Please design the corner that grips one end of a microplate in a shaken tray. Datum: centre of the tray tongue's corner arc, at the tray's lower rim; x runs outward along the plate, y outward across it, in millimetres.

The tongue is 6 thick with a 5.8 corner radius. An L-shaped peg stands flush with its outer faces, 1.6 thick at the rim, legs running 4.8 behind the centre, top at 10.5, with a 0.8 barb on its inner face at 8. The plate stands at z 6, its end at x 0.28 and its side at y 1.94; flanges start at 2.41 high. Press its end inward with about 14 N and steady its side. A 4.5 rod along y ends at y -0.8, axis at x 4.3, z 14.2. A 6 x 1.6 toe of the tray above comes down to z 17.7 at (-3.5, 4). Off the mixer, a loose tray rests on its corners, with a stem hanging to z -3.7. Wiped with ethanol; 24,000 a year.

Grip, fixing and foot can all be one soft moulding, so I choose a TPE of about 55 Shore A. The clamp pad is 4 mm wide and stands 1.1 mm into the plate's place. It is full height over the lowest 2.41 mm, so it meets every flange, and a ramp above, 4.5 mm high, leads the plate in. I estimate 14 N, to be tested. A 2 mm rib presses 0.25 mm on the plate's side.

The slot is 0.15 mm narrower than the peg and takes its barb, and a 0.8 mm hook catches under the tray's rim. Both are shallow enough to strip off the core. The rod pushes into a blind 4.3 mm hole, 5.6 mm deep.

The sole lies 4 mm below the rim, just lower than the stem. The crest, at 18 mm, is pressed 0.3 mm by the toe above. Its inner edges are rounded to guide the plate.

The part in CadQuery (millimetres):

```python
"""Right corner."""

import math
import cadquery as cq

DRAFT, FINE_DRAFT, SHUT_OFF = 1, 0.5, 3


def lean(height, angle=DRAFT):
    """How far a drafted face draws back over its height."""
    return height * math.tan(math.radians(angle))


PLATE_L = 127.76
PLATE_W = 85.48
FLANGE_H = 6.1
SHORT_FLANGE = 2.41
TIER = 21.7
FLOOR = 6
NEST_L, NEST_W = 128.6, 86  # SBS nest; the draft opens its width to 86.2 at the floor
SPINE_W = 18.6
LEAD_IN = 0.6
LIP_ANGLE = 5
NEST_X = SPINE_W / 2 - lean(FLOOR)
MEDIUM_X = NEST_X + lean(FLANGE_H - SHORT_FLANGE, LIP_ANGLE)
COLUMN = MEDIUM_X + PLATE_L / 2
CORNER_X, CORNER_Y, CORNER_R, LONG_LEG, END_LEG = 137, 40.8, 7.8, 7.6, 6.4
CORNER_DROP, CORNER_TOP = 4, 18
CORNER_TOP_R, CORNER_LIP_R, CORNER_EDGE_R = 3.4, 1.6, 1
SEAT_R, PEG_WALL, PEG_LEG, PEG_H, PEG_GRIP = 5.8, 1.6, 4.8, 10.5, 0.15
HOOK, PEG_BARB, PEG_BARB_Z = 0.8, 0.8, 8  # a hook under the rim and a barb on the peg face each other
PAD_L, PAD_X, PAD_GRIP, PAD_RAMP = 2, -6.5, 0.25, 6  # a narrow rib that bears on the foot of the plate's flange
CLAMP_L, CLAMP_Y, CLAMP_GRIP = 4, -5.8, 1.1
RELIEF_L = 1  # the seat flares at the end of each leg
ROD_D, ROD_X, ROD_Z = 4.5, 141.3, 14.2
ROD_L = 80
ROD_GRIP = 0.2


def quarter(radius, leg_x=TIER, leg_y=TIER, z=0):
    """A plan with one corner rounded about the origin, and legs that reach back from there."""
    mid = radius * math.sqrt(0.5)
    return (
        cq.Workplane("XY", origin=(0, 0, z))
        .moveTo(-leg_x, -leg_y)
        .lineTo(radius, -leg_y)
        .lineTo(radius, 0)
        .threePointArc((mid, mid), (0, radius))
        .lineTo(-leg_x, radius)
        .close()
    )


def peg(grip=0):
    """The angled peg that a corner is pushed over, with a barb on its inner face. The corner's slot is narrower by grip."""
    face = SEAT_R - PEG_WALL + grip
    # the core widens upwards, so it is drawn at its top and turned over
    core = quarter(face + lean(PEG_H)).extrude(PEG_H, taper=DRAFT).mirror("XY").translate((0, 0, PEG_H))
    x = face + lean(PEG_BARB_Z)
    barb = (
        cq.Workplane("XZ")
        .workplane(offset=1)
        .polyline([(x - PEG_BARB, PEG_BARB_Z), (x + LEAD_IN, PEG_BARB_Z), (x + LEAD_IN, PEG_H), (face + lean(PEG_H), PEG_H), (x - PEG_BARB, PEG_BARB_Z + LEAD_IN)])
        .close()
        .extrude(PEG_LEG - 2)
    )
    return quarter(SEAT_R, PEG_LEG, PEG_LEG).extrude(PEG_H, taper=DRAFT).cut(core).union(barb)


def seat_relief():
    """Flares a corner's seat at the ends of its legs, where core and cavity shut on each other."""
    height = CORNER_DROP + FLOOR
    r = SEAT_R - lean(FLOOR) + lean(height, SHUT_OFF)
    return (
        cq.Workplane("XY", origin=(0, 0, -CORNER_DROP))
        .polyline([(-TIER, -TIER), (r, -TIER), (r, RELIEF_L - END_LEG), (RELIEF_L - LONG_LEG, r), (-TIER, r)])
        .close()
        .extrude(height, taper=SHUT_OFF)
    )


def nook_side(plane, face):
    """The room for the plate, as seen along one leg."""
    return (
        cq.Workplane(plane)
        .polyline([(-TIER, FLOOR), (face, FLOOR), (face + lean(top - FLOOR, FINE_DRAFT), top), (TIER, top), (TIER, TIER), (-TIER, TIER)])
        .close()
        .extrude(TIER, both=True)
    )


def is_outer(edge):
    """Tells the edges round the outside from those at the ends of the legs."""
    return min(edge.Center().x, edge.Center().y) > 1 - END_LEG


top = CORNER_TOP
inner = (NEST_X + NEST_L - CORNER_X, NEST_W / 2 + lean(FLOOR) - CORNER_Y)
part = (
    quarter(CORNER_R, LONG_LEG, END_LEG, z=-CORNER_DROP)
    .extrude(CORNER_DROP + top, taper=FINE_DRAFT)
    .edges(">Z").filter(is_outer).fillet(CORNER_TOP_R)
    .edges("<Z").filter(is_outer).fillet(CORNER_EDGE_R)
)

# the nook for the plate; its rounded edges lead the plate in
draw = lean(top - FLOOR, FINE_DRAFT)
end_side = (
    nook_side("XZ", inner[0])
    .edges(cq.selectors.NearestToPointSelector((inner[0] + draw, 0, top)))
    .fillet(CORNER_TOP_R)
)
long_side = (
    nook_side("YZ", inner[1])
    .edges(cq.selectors.NearestToPointSelector((0, inner[1] + draw, top)))
    .fillet(CORNER_LIP_R)
)
part = part.cut(end_side.intersect(long_side))

# grip rib on the long leg and clamp pad on the end leg, each with a long ramp above it
for plane, offset, tip, face, length in (("YZ", PAD_X, PLATE_W / 2 - PAD_GRIP - CORNER_Y, inner[1], PAD_L),
                                         ("XZ", -CLAMP_Y, COLUMN + PLATE_L / 2 - CLAMP_GRIP - CORNER_X, inner[0], -CLAMP_L)):
    root = face + LEAD_IN
    pad = (
        cq.Workplane(plane)
        .workplane(offset=offset)
        .polyline([(tip, FLOOR), (root, FLOOR), (root, FLOOR + SHORT_FLANGE + PAD_RAMP), (tip, FLOOR + SHORT_FLANGE)])
        .close()
        .extrude(length)
    )
    part = part.union(pad)

# seat on the tray's tongue, slot for the peg and its barb, and a hook under the rim
part = part.cut(quarter(SEAT_R).extrude(FLOOR, taper=DRAFT))
part = part.cut(peg(PEG_GRIP))
part = part.cut(quarter(SEAT_R, z=-CORNER_DROP).extrude(CORNER_DROP, taper=math.degrees(math.atan(HOOK / CORNER_DROP))))
part = part.cut(seat_relief())

# blind hole for the rod
rod = (
    cq.Workplane("XZ")
    .workplane(offset=CORNER_Y - ROD_L / 2)
    .moveTo(ROD_X - CORNER_X, ROD_Z)
    .circle((ROD_D - ROD_GRIP) / 2)
    .extrude(END_LEG)
)
result = part.cut(rod)
```
